We need a file that folds into the handle of a pocket tool, for rough and fine work on metal. The shop has no machine for striking file teeth.

Sizes are from its axle, with the file closed:
- 3.97 mm barrel; 2 mm wide place in the stack, 0.5 mm from a full-height wall. The wall's rim is 6.6 mm above the axle, so a nail can only reach in from the other side.
- Room ends 77.5 mm out and, in the channel's rounded corner, 5.5 mm below the axle.
- It rests on a lug 12 mm out and 3 mm below.
- A sprung tooth, 2.6 mm wide at its tip and 4° a side wider outward, locks it open at 180° with the tip 4.55 mm from the axle. It must miss the closed file when another tool is locked.
- 50 N at the end.
- Carried wet; 200,000 a year.

Since the teeth can't be struck, they are broached across the blank while it is soft, then hardened to 55 HRC with the rest. The steel is stainless 420, 2 mm thick. The blank is tumbled before broaching, because tumbling afterwards would round the crests.

One face has two crossed courses at 1 and 1.1 mm pitch for rough work. The other has a single course at 0.8 mm. The steep side of each tooth faces the tip, so the file cuts on the push. The deepest cuts still leave about 1.4 mm of core.

Teeth start about 17 mm out, and the tang stays smooth where it turns and locks. The blade ends at 75.5 mm. An 18 x 2 mm slot through it gives the nail a hold from the open side.

The lock notch has its floor 3.9 mm from the axle, 0.65 mm beyond the tooth, with R0.5 corners.

The model, in CadQuery:

```python
"""File."""

from math import copysign, radians, sin, tan
import cadquery as cq

TANG_R, LOCK_R, FLAT_R, NOTCH_R, TOOTH_W, TOOTH_TAPER = 5.7, 4.55, 4.35, 3.9, 2.6, 4
ROOT_R = 0.5  # in the corners of the lock notch, below the tooth's reach


def flank(r):
    """Half the width of tooth and notch, at r from the axle."""
    return TOOTH_W / 2 + (r - LOCK_R) * tan(radians(TOOTH_TAPER))


AXLE = (87.5, 0.9)
BORE = 4
PIN = (75.5, -4.3)
TOOTH_X, AXLE_Y = AXLE[0] - PIN[0], AXLE[1] - PIN[1]
LUG_R = 2.2
BLADE_T = 2
SPINE = 6.5
EDGE = -4.8
REST = LUG_R - AXLE_Y
NOTCH = [(flank(NOTCH_R), NOTCH_R, ROOT_R), (flank(SPINE + 1), SPINE + 1), (-flank(SPINE + 1), SPINE + 1), (-flank(NOTCH_R), NOTCH_R, ROOT_R)]
KICK = [(0, -FLAT_R), (6.5, -FLAT_R, 3), (TOOTH_X - 1.4, REST, 3), (TOOTH_X + 1.4, REST, 3)]
CHOIL, HEEL = (16.5, EDGE), (0, SPINE)
FILE = [*KICK, (*CHOIL, 1), (75.5, EDGE, 0.5), (75.5, 2, 0.5), (60, SPINE, 100), HEEL]
FILE_SLOT_AT, FILE_SLOT = (33, 4.4), (18, 2)
CUT_START, CUT_L, CUT_RAKE, CUT_RELIEF, CREST = 17, 63, 8, 17, BLADE_T / 2 - 0.02  # broached, not struck with a chisel
COURSES = [(-1, -65, 1), (-1, 45, 1.1), (1, 65, 0.8)]  # face, angle, pitch


def profile(corners):
    """A plate of the blade's thickness; a corner's third number is its radius."""
    plate = cq.Workplane("XY").polyline([c[:2] for c in corners]).close().extrude(BLADE_T / 2, both=True)
    for x, y, *radius in corners:
        if radius:
            plate = plate.edges(cq.selectors.NearestToPointSelector((x, y, 0))).fillet(radius[0])
    return plate


def blank(corners, notch=NOTCH):
    """An implement's outline with its tang: a flat that biases it shut, a round rim, the lock notch and its heel."""
    flat = cq.Workplane("XY").box(2 * TANG_R, TANG_R, 2 * BLADE_T).translate((0, -FLAT_R - TANG_R / 2, 0))
    return (
        cq.Workplane("XY")
        .circle(TANG_R)
        .extrude(BLADE_T / 2, both=True)
        .cut(flat)
        .union(profile(corners))
        .cut(profile(notch))
        .faces(">Z")
        .workplane(origin=(0, 0, 0))
        .hole(BORE)
    )


def course(face, angle, pitch):
    """One course of the file's teeth, as the section across them: sharp crests, with their steep side toward the tip."""
    depth = pitch / (tan(radians(CUT_RAKE)) + 1 / tan(radians(CUT_RELIEF)))
    count = round(CUT_L * abs(sin(radians(angle))) / pitch)
    teeth = [(i * pitch + run, face * (CREST - drop)) for i in range(count) for run, drop in ((0, 0), (depth * tan(radians(CUT_RAKE)), depth))]
    return [(0, face * 4 * BLADE_T), *teeth, (count * pitch, face * 4 * BLADE_T)]


file = (
    blank(FILE)
    .faces(">Z")
    .workplane(origin=(0, 0, 0))
    .pushPoints([FILE_SLOT_AT])
    .slot2D(*FILE_SLOT)
    .cutThruAll()
)
for face, angle, pitch in COURSES:
    turn = angle - copysign(90, angle)
    broach = (
        cq.Workplane("XZ")
        .polyline(course(face, angle, pitch))
        .close()
        .extrude(CUT_L, both=True)
        .rotate((0, 0, 0), (0, 0, 1), turn)
        .translate((CUT_START, 0, 0))
    )
    file = file.cut(broach)

result = file
```
